This shaft carries the crank in a winch's slow speed. Positions are from the near wall's outer face. The near bush has a 10 mm bore and runs from -1.5 to 5 mm. The far one has a 16 mm bore and runs from 93 to 99.5 mm.

A pinion stack 20 mm long, scattering by up to 0.5 mm, must end beside the far bush. Its hole is 16 mm with flats 13.1 mm apart. The crank's hub is 6 mm thick, starts at 103.5 mm, and has a 16 mm hole with flats 10.1 mm apart. A removable M10 nut holds it. When the crank is on the neighbouring shaft, its arm sweeps past at 126 mm.

The hand may push with 200 N, 218 mm from the axis and 187 mm from the datum. Each year 50,000 are needed, for outdoor use.

A push of 200 N puts 43.6 N m of torque and about 17 N m of bending into the shaft where it leaves the far bush. The ring groove there is 12 mm across, and the combined stress is about 245 MPa. I choose 42CrMo4, turned from bar, with milled flats and zinc plating.

The shaft grows toward the crank: a 9.85 mm journal, an 11.85 mm body and a 15.85 mm seat. So it can be pushed in from the far side, through the far bush and the pinion.

Flats 13 mm apart drive the pinion. They end at 92.8 mm, and the shoulder left there stops the stack. A retaining ring holds its other end, with 0.5 mm for scatter. A second ring runs outside the far bush.

The crank's flats are 5.5 mm long, shorter than its hub, so the nut clamps the hub and not the shaft. The M10 thread ends at 124 mm, 2 mm short of the passing arm.

CAD program (FreeCAD, mm):

```python
"""Front shaft.

z = 0 is the near wall's outer face. The crank's end points down, so a position y lies at z = -y.
"""

import FreeCAD as App
import Part
from FreeCAD import Vector

PINION_T = 4
PINION_PLATES = 5
WIDTH = 98
WALL = 4
SHAFT_D = 12
SEAT_D = 16
SEAT_AF = 13
RUN_PLAY = 0.15
FRONT_END_Y = -1.5
FRONT_JOURNAL = 10
FRONT_SHOULDER_Y = 7
BUSH_IN = 1
BUSH_FLANGE = 1.5
END_FLOAT = 0.2
CLIP_GROOVE = 12
GROOVE_W = 1.35
CLIP_LAND = 2.5
SEAT_LEAD = 4
STACK_ROOM = PINION_PLATES * PINION_T + 0.5  # for the scatter of the plates' thickness
SEAT_END_Y = WIDTH - WALL - BUSH_IN - END_FLOAT
OUTER_CLIP_Y = WIDTH + BUSH_FLANGE + END_FLOAT
CRANK_Y, CRANK_AF, CRANK_SEAT_L, SHAFT_TIP_Y, SHAFT_THREAD = 103.5, 10, 5.5, 124, 10
RELIEF_D, RELIEF_W = 8, 2.5
SHAFT_FLATS = [(SEAT_AF, WIDTH / 2, SEAT_END_Y), (CRANK_AF, CRANK_Y, CRANK_Y + CRANK_SEAT_L)]


def shaft_outline(near_end, pinion_y):
    """(diameter, y) from the near end to the crank's thread."""
    seat, body = SEAT_D - RUN_PLAY, SHAFT_D - RUN_PLAY
    inner, thread = pinion_y - STACK_ROOM - GROOVE_W, CRANK_Y + CRANK_SEAT_L
    points = [*near_end, (body, inner - CLIP_LAND - SEAT_LEAD), (seat, inner - CLIP_LAND)]
    for y in (inner, OUTER_CLIP_Y):
        points += [(seat, y), (CLIP_GROOVE, y), (CLIP_GROOVE, y + GROOVE_W), (seat, y + GROOVE_W)]
    return points + [(seat, thread), (RELIEF_D, thread), (RELIEF_D, thread + RELIEF_W), (SHAFT_THREAD, thread + RELIEF_W),
                     (SHAFT_THREAD, SHAFT_TIP_Y - 1), (SHAFT_THREAD - 2, SHAFT_TIP_Y)]


def journal_end(d, y):
    return [(d - RUN_PLAY - 1.6, y), (d - RUN_PLAY, y + 0.8)]


FRONT_OUTLINE = shaft_outline([*journal_end(FRONT_JOURNAL, FRONT_END_Y), (FRONT_JOURNAL - RUN_PLAY, FRONT_SHOULDER_Y),
                               (SHAFT_D - RUN_PLAY, FRONT_SHOULDER_Y + 1)], SEAT_END_Y)

points = [Vector(0, 0, -FRONT_OUTLINE[0][1]), *[Vector(d / 2, 0, -y) for d, y in FRONT_OUTLINE],
          Vector(0, 0, -FRONT_OUTLINE[-1][1])]
profile = Part.Face(Part.makePolygon(points + points[:1]))
result = profile.revolve(Vector(0, 0, 0), Vector(0, 0, 1), 360)

for across, y0, y1 in SHAFT_FLATS:
    for x in (across / 2, -across / 2 - SEAT_D):
        result = result.cut(Part.makeBox(SEAT_D, SEAT_D, y1 - y0, Vector(x, -SEAT_D / 2, -y1)))

Part.show(result)
```
